Three battery packs stand side by side in a stainless tray on a field robot and must not shift on rough ground. Each is 300 × 226 mm at its foot with 12 mm corner radii, weighs 26 kg and is lifted out by hand every day. The tray is flat inside, 324 mm wide and 930 mm long, with 2 mm bend radii along its walls. Two M8 rods for a hold-down bar rise from its floor, 726 mm apart and 86 mm off its long centre line. Cable glands and a drain hole take up floor near its ends, from 384 mm off its middle outward, but none lies within 110 mm of the long centre line. Shocks reach 3 g sideways, and rainwater may stand in the tray. One is needed per robot, 50 a year.

The packs need holding only at their feet, since a bar holds them from above. A flat plate with three windows does that: 8 mm acetal, which doesn't rust and won't scuff the packs as they go in and out. It is cut by laser in one pass.

The windows are 301 × 227 mm, half a millimetre clear all round, and repeat the packs' 12 mm corners. At a pitch of 238 mm, 11 mm webs stay between them. A 3 g shock is 26 × 9.81 × 3 = 765 N; over a 226 mm edge 8 mm high that is only 0.4 MPa of pressure, but bending is worse. The 9 mm border beside a window, held at both ends, would see 765 × 227 / 12 / (8 × 9² / 6) = 134 MPa, and acetal yields at about 65. So it gives by 2.5 mm until the tray wall stops it, and a pack can shift 3 mm across the tray.

The plate is 319 mm wide, 2.5 mm short of each tray wall, so it lies flat inside the bends. At 760 mm long, without its tongues, it takes in the two rods, through 9 mm holes.

Along the tray, the packs' pushes add up to 3 × 765 = 2295 N, or 7.65 N/mm, on an end strip 28.5 mm wide. The tray's end wall is 85 mm away, and a plain strip would reach 236 mm past its one rod: 7.65 × 236² / 2 / (8 × 28.5² / 6) = 197 MPa, three times what acetal bears. So each end has a tongue in its middle, 200 mm wide and 82.5 mm long, which ends 2.5 mm short of the end wall, leans on it in a shock, and passes the glands and the drain hole with at least 10 mm to spare. Only 50 mm of strip is left beyond each side of the tongue, and sees 7.65 × 50² / 2 / (8 × 28.5² / 6) = 9 MPa. The rod has less play than the tongue, so the end strip turns on it, while the slim borders bend, until the tongue's far corner meets the wall. The rod then takes about half the push, 2295 × 100 / (100 + 86) = 1234 N, which is 19 MPa in its hole.

CAD program (build123d, mm):

```python
"""Battery locator. Lies in the tray, with a window for each pack."""

from build123d import *

BAY = 570
CORNER = 380
END = BAY + CORNER
SKIN = 2
LATCH_GRIP = 50
TUBE = 40
HALF = TUBE / 2
END_RAIL_X = END - LATCH_GRIP + HALF
OUTRIGGER = END_RAIL_X - HALF - BAY
BATTERY, BATTERY_PITCH = (300, 226, 280), 238
INNER_Y = 490
TRAY = OUTRIGGER - 2
TRAY_Y = INNER_Y - HALF - 3  # half the tray's length, outside
TRAY_X = BAY + TRAY / 2
LOCATOR, LOCATOR_WIDTH = 8, 760
LOCATOR_TONGUE = 200  # width; passes between the tray's glands and its drain hole
TIE_X = 820
TIE_Y = 363


def pierce(plane, points, d, depth=30):
    """Round holes through a sheet that lies in that plane."""
    with Locations(*[plane.location * Pos(x, y) for x, y in points]):
        Cylinder(d / 2, depth, mode=Mode.SUBTRACT)


with BuildPart() as locator:
    with BuildSketch():
        RectangleRounded(TRAY - 4 * SKIN - 1, LOCATOR_WIDTH, 6)
        RectangleRounded(LOCATOR_TONGUE, 2 * TRAY_Y - 4 * SKIN - 1, 6)  # its ends are the tongues, which lean on the tray's end walls
        with GridLocations(0, BATTERY_PITCH, 1, 3):
            RectangleRounded(BATTERY[0] + 1, BATTERY[1] + 1, 12, mode=Mode.SUBTRACT)
    extrude(amount=LOCATOR)
    pierce(Plane.XY, [(TIE_X - TRAY_X, s * TIE_Y) for s in (-1, 1)], 9)

result = locator.part
```
